The back of a robot's elbow is an open belt room, with a rim about 167 mm wide and 244 mm high outside, that needs a removable lid against dust and coolant. Take the joint face and the forearm's roll axis as datum, with distances to the left, as seen from behind, and upward in mm: six M4 threads lie at (56, 56), (−56, 56), (−69, −52), (18, −161), (62, −162) and (77, −46), and a 1 mm rubber gasket lies between. Two plug pairs and a loop of leads need up to 23 mm of depth behind the joint face, from about 20 mm above the axis to about 95 mm below it, and a plastic bush, 32 mm across and 8 mm long in its seat, must be held on the axis to guide a turning hose tube; 400 are needed a year.

Most of the lid can be flat, but the plugs need depth in one area. A sand casting in A356 gives both in one piece; a drawn sheet would need a press tool for 400 a year.

The plate is 4 mm thick and follows the room's rim. A blister rises to 30 mm behind the joint face, with a 4 mm end wall and sides of about 4.4 mm, which leaves 26 mm inside for the 23 mm of plugs and leads. Its sides slope by about 7°, so the pattern leaves the sand easily. On the axis the end wall is thickened to 8 mm, the length of the bush's seat, and bored to 32 mm from the joint side. The whole joint face is milled flat for the gasket, and the six screw holes are 4.5 mm.

CAD program (build123d, mm):

```python
"""Elbow cover.

The joint face is at x = 40 and faces +x; the forearm's roll axis runs along x at y = 0, z = 210.
y points to the left as seen from behind, and z up.
"""

import functools
import math
from typing import NamedTuple
from build123d import *

ELBOW_RISE = 210
DRAFT = math.tan(math.radians(1.2))
STOCK = 2.5  # with 2 more, the height that a face cut clears; the casting leaves 1.5 on the joint face and 2 on the bush's face
DOWN = Rot(180, 0, 0)
FRONT = Rot(0, 90, 0)
BACK = Rot(0, -90, 0)
CLEAR = {3: 3.4, 4: 4.5, 5: 5.5, 6: 6.6, 8: 9, 10: 11}
ELBOW_REAR = 40
BELT_CASE = [(22, 232, 55), (-22, 232, 55), (-47, 172, 30), (-38, 128, 25), (-25, 92, -12), (5, 63, 18), (60, 73, 30), (76, 128, 14)]
ELBOW_COVER_SCREWS = [(56, 266), (-56, 266), (-69, 158), (18, 49), (62, 48), (77, 164)]
ELBOW_COVER_H, BLISTER = 30, [(0, ELBOW_RISE, 58), (-30, 136, 27), (34, 134, 30)]
HOSE_BUSH_D = 32
HOSE_BUSH_L = 8
COVER_WALL = 4


def across(x):
    return Plane.YZ.offset(x)


def polar(r, degrees):
    return Vector(r * math.cos(math.radians(degrees)), r * math.sin(math.radians(degrees)))


def closed(runs):
    """A sketch through runs of one point (a corner) or three (an arc), joined by straight lines."""
    with BuildSketch() as sketch:
        with BuildLine():
            for run, following in zip(runs, runs[1:] + runs[:1]):
                if len(run) == 3:
                    ThreePointArc(*run)
                if (run[-1] - following[0]).length > 1e-6:
                    Line(run[-1], following[0])
        make_face()
    return sketch.sketch


def wrapped(circles, inset=0):
    """The outline that a belt would take round circles (x, y, radius), anticlockwise, moved inward by inset."""
    circles, runs = [(Vector(x, y), r - inset) for x, y, r in circles], []
    leaves = [math.degrees(math.atan2((q - p).Y, (q - p).X) - math.acos((r - s) / (q - p).length)) for (p, r), (q, s) in zip(circles, circles[1:] + circles[:1])]
    for k, (centre, r) in enumerate(circles):
        sweep = (leaves[k] - leaves[k - 1]) % math.copysign(360, r)
        runs.append([centre + polar(r, leaves[k - 1] + sweep * f) for f in (0, 0.5, 1)])
    return closed(runs)


def drafted(plane, shape, line, start, end, parting=None, edge=0, inset=0, draft=DRAFT):
    """A block that narrows away from its parting (its start, if none is given), with a radius on the far edges."""
    parting = start if parting is None else parting
    with BuildPart() as block:
        loft([plane(at) * shape(line, inset + abs(at - parting) * draft) for at in sorted({start, parting, end})], ruled=True)
        for at in sorted({start, end} - {parting}) if edge else ():
            fillet([e for e in block.edges() if abs(plane(at).to_local_coords(e @ 0.5).Z) < 1e-3], edge)
    return block.part


def half_section(profile):
    """The corners (radius, z) of a profile of (diameter, z) or (diameter, z, chamfer)."""
    points, corners = [Vector(p[0] / 2, p[1]) for p in profile], []
    for k, (point, p) in enumerate(zip(points, profile)):
        corners += [point + (other - point).normalized() * p[2] for other in (points[k - 1], points[(k + 1) % len(points)])] if len(p) == 3 else [point]
    return corners


def turned(profile):
    with BuildPart() as part:
        revolve(Plane.XZ * closed([[p] for p in half_section(profile)]), Axis.Z)
    return part.part


def sleeve(bore, outside, z0, z1):
    return turned([(bore, z0), (outside, z0), (outside, z1), (bore, z1)])


def raised(places, height):
    return [place * Pos(0, 0, height) for place in places]


class Cut(NamedTuple):
    """A machined feature; it goes down from each of its places."""

    kind: str  # face, recess, groove (in a bore), seat (a bored fit with a lead-in), lead-in, drill, ream or tap
    name: str
    places: list
    d: float  # or, for a face, the sketch of its outline
    depth: float
    pitch: float = 0
    drilled: float = 0


def face(name, places, d, stock=STOCK + 2):
    return Cut("face", name, raised(places, stock), d, stock)


LEAD_IN = 0.5


def cutter(cut):
    """The room that a cut leaves; drilled holes end in a point of 140 degrees."""
    if isinstance(cut.d, Sketch):
        return Solid.extrude(cut.d.face(), (0, 0, -cut.depth))
    if cut.kind in ("face", "recess", "groove"):
        return sleeve(0, cut.d, -cut.depth, 0)
    if cut.kind in ("seat", "lead-in"):
        return turned([(0, 0), (cut.d + 2 * LEAD_IN, 0), (cut.d, -LEAD_IN), (cut.d, -cut.depth), (0, -cut.depth)])
    core, bottom = cut.d - cut.pitch, cut.drilled or cut.depth
    step = [(core, -cut.depth), (core, -bottom)] if cut.pitch else []
    return turned([(0, 0), (cut.d, 0), (cut.d, -cut.depth), *step, (0, -bottom - core / 2 * math.tan(math.radians(20)))])


def machine(cuts):
    for cut in cuts:
        tool = cutter(cut)
        with Locations(*cut.places):
            add(tool, mode=Mode.SUBTRACT)


J4_AXIS = Pos(0, 0, ELBOW_RISE) * FRONT  # the forearm's roll axis; its z is the program's x
ELBOW_COVER_AT = [Pos(ELBOW_REAR, y, z) * BACK for y, z in ELBOW_COVER_SCREWS]
HOSE_INLET = J4_AXIS * Pos(0, 0, ELBOW_REAR - ELBOW_COVER_H + HOSE_BUSH_L)
ELBOW_COVER_CUTS = [
    face("joint face", [Pos(ELBOW_REAR, 10, 162) * FRONT], 290),
    Cut("drill", "screw holes", [place * DOWN for place in ELBOW_COVER_AT], CLEAR[4], 8),
    face("hose bush face", [HOSE_INLET], HOSE_BUSH_D + 12),
    Cut("seat", "hose bush seat", [HOSE_INLET], HOSE_BUSH_D, HOSE_BUSH_L + 0.5),
]


@functools.cache
def elbow_cover_casting():
    """A plate with a blister, in which the wrist's leads are plugged in and turn along the forearm's roll axis."""
    with BuildPart() as cover:
        add(drafted(across, wrapped, BELT_CASE, ELBOW_REAR + 1.5, ELBOW_REAR - COVER_WALL, edge=1))
        add(drafted(across, wrapped, BLISTER, ELBOW_REAR - 2, ELBOW_REAR - ELBOW_COVER_H, edge=10, draft=0.12))
        add(drafted(across, wrapped, BLISTER, ELBOW_REAR + 2, ELBOW_REAR - ELBOW_COVER_H + COVER_WALL, edge=6, inset=COVER_WALL, draft=0.12), mode=Mode.SUBTRACT)
        add(HOSE_INLET * turned([(20, -5), (HOSE_BUSH_D + 10, -5), (HOSE_BUSH_D + 8, 2), (HOSE_BUSH_D - 3, 2)]))
    return cover.part


with BuildPart() as cover:
    add(elbow_cover_casting())
    machine(ELBOW_COVER_CUTS)

result = cover.part
```
